A round watch movement has to sit firmly in a squarish steel pocket. Your part fills the space between them and sets the movement's height.

Datum: pocket floor and centre. The pocket is 30.6 x 32.2 mm with 6.2 mm corners and slightly bowed sides. Its floor has a 31 mm hole, so only the corners and the strips at 12 and 6 o'clock carry. The movement's body is 25.6 mm across. Its 26.0 mm flange must rest with its underside at 2.80 mm, within 0.1 mm, because the winding stem (0.9 mm, axis at 1.4 mm, at 3 o'clock) has to meet a fixed tube. The dial lies on the flange at 3.6 mm.

Two clamps 2.8 mm wide, at 9 o'clock and 12 degrees clockwise of 3 o'clock, come in from below, lie up to 0.9 mm above the floor with the heel on the movement and the toe in a groove of the pocket's wall, and pull the movement down with about 36 N together. A 1 m fall adds 150 N. 20,000 a year.

Acetal is stiff, hardly takes up water, and moulds to this shape in one shot. Only one height matters, that of the step under the flange. It is moulded at 2.83 mm because I expect the part to settle by about 0.03 mm under the clamps, which is to be tested.

The flange rests on a ledge 0.15 mm wide. Round the circle that is about 12 mm², so the clamps' 36 N and the 150 N of a fall together give about 15 MPa, which acetal bears.

The body is 0.1 mm smaller than the pocket on every side. Eight small ribs stand 0.04 mm larger than the pocket and crush on the way in, which centres the part without play. The top stops 0.2 mm below the dial.

Slots 3.0 mm wide and 1.05 mm high let the clamps through, and an arch 2.1 mm high clears the stem. The thick corners are cored 2 mm deep against sink. At 9 o'clock a flat stands 0.4 mm off the wall for the gate's stub.

The part in OpenSCAD (millimetres):

```openscad
// Spacer.

$fn = 96;
eps = 0.01;

OPEN_X = 13.7;
OPEN_Y = 14.5;
OPEN_R = 4.6;
OPEN_BOW = 130;
POCKET = 1.6;
PLAY = 0.05;
FLANK_X = 21.1;
WALL_Y = 19.1;
WAIST_Z = -4.6;
FLOOR_Z = -6;
THREAD_Z = -5.95;
TUBE_D = 3.5;
DIAL_Z = -2.4;
MOVEMENT_D = 26;
FITTING_D = 25.6;
FLANGE_H = 0.8;
CLAMP_R = 12;
CLAMP_AT = [180, 348];
CLAMP_W = 2.8;
CLAMP_GROOVE_W = 0.7;
CLAMP_Z = THREAD_Z + CLAMP_GROOVE_W;
DRAW = 0.15;  // the heel's seat lies DRAW short of the groove, so the screw always pulls
SETTLE = 0.03;  // the spacer is drawn as moulded, and gives this much under the clamps
STEP_H = DIAL_Z - FLANGE_H - FLOOR_Z + SETTLE;  // the spacer's step alone sets the stem's height
RIB_R = 0.5;
RIBS = [[7, 16], [14.5, 11]];
CRUSH = 0.04;
GATE_FLAT = 0.4;
CORE_D = 3.5;
CORE_H = 2;
CORE_AT = [11.6, 12.1];

rim = DIAL_Z - FLOOR_Z;

// The dial opening, grown all round and extruded.
module cushion(grow, height) {
    linear_extrude(height)
        offset(r = OPEN_R + grow)
            intersection() {
                for_side(1);
                for_side(-1);
                square([2 * OPEN_X, 2 * (OPEN_Y - OPEN_R)], center = true);
            }
}

// One bowed side, drawn through the centres of the corners.
module for_side(side) {
    translate([side * (OPEN_X - OPEN_BOW), 0])
        circle(r = OPEN_BOW - OPEN_R, $fn = 720);
}

// One rib on the straight side, one on the rounded corner.
function rib_places() =
    let (
        grow = POCKET + CRUSH - RIB_R,
        side_x = RIBS[0][0],
        near = RIBS[1],
        // the corner's centre is the same however far the opening is grown
        cy = OPEN_Y - OPEN_R,
        cx = OPEN_X - OPEN_BOW + sqrt(pow(OPEN_BOW - OPEN_R, 2) - pow(cy, 2)),
        c = [cx, cy],
        reach = (OPEN_R + grow) / norm(near - c)
    )
    [[side_x, OPEN_Y + grow], c + reach * (near - c)];

module rib() {
    rotate_extrude()
        polygon([[0, 0], [RIB_R - 0.2, 0], [RIB_R, 1], [RIB_R, STEP_H], [0, STEP_H]]);
}

// a flat keeps the gate's stub off the wall
module gate() {
    translate([-OPEN_X - POCKET - GATE_FLAT, -WALL_Y, -eps])
        cube([2 * GATE_FLAT, 2 * WALL_Y, rim + eps]);
}

// arch over the stem
module arch() {
    rotate([90, 0, 90])
        linear_extrude(FLANK_X)
            offset(r = 0.5)
                offset(delta = -0.5)
                    square([TUBE_D, 2 * (WAIST_Z - FLOOR_Z + 0.7)], center = true);
}

module spacer() {
    difference() {
        union() {
            difference() {
                cushion(POCKET - 2 * PLAY, rim - 0.2);
                gate();
            }

            // eight crush ribs take up its play in the pocket
            for (p = rib_places(), sx = [-1, 1], sy = [-1, 1])
                translate([sx * p[0], sy * p[1], 0])
                    rib();
        }

        // the movement's flange sits on the step
        translate([0, 0, -eps])
            cylinder(r = FITTING_D / 2 + PLAY, h = rim + eps, $fn = 360);
        translate([0, 0, STEP_H])
            cylinder(r = MOVEMENT_D / 2 + PLAY, h = rim - STEP_H, $fn = 360);

        // cored corners
        for (sx = [-1, 1], sy = [-1, 1])
            translate([sx * CORE_AT[0], sy * CORE_AT[1], -eps])
                cylinder(d = CORE_D, h = CORE_H + eps);

        // each clamp goes in from behind and slides out into the groove
        for (angle = CLAMP_AT)
            rotate([0, 0, angle])
                translate([CLAMP_R + 3 - 6, -(CLAMP_W + 0.2) / 2, -eps])
                    cube([12, CLAMP_W + 0.2, CLAMP_Z + 2 * DRAW - FLOOR_Z + eps]);

        arch();
    }
}

spacer();
```
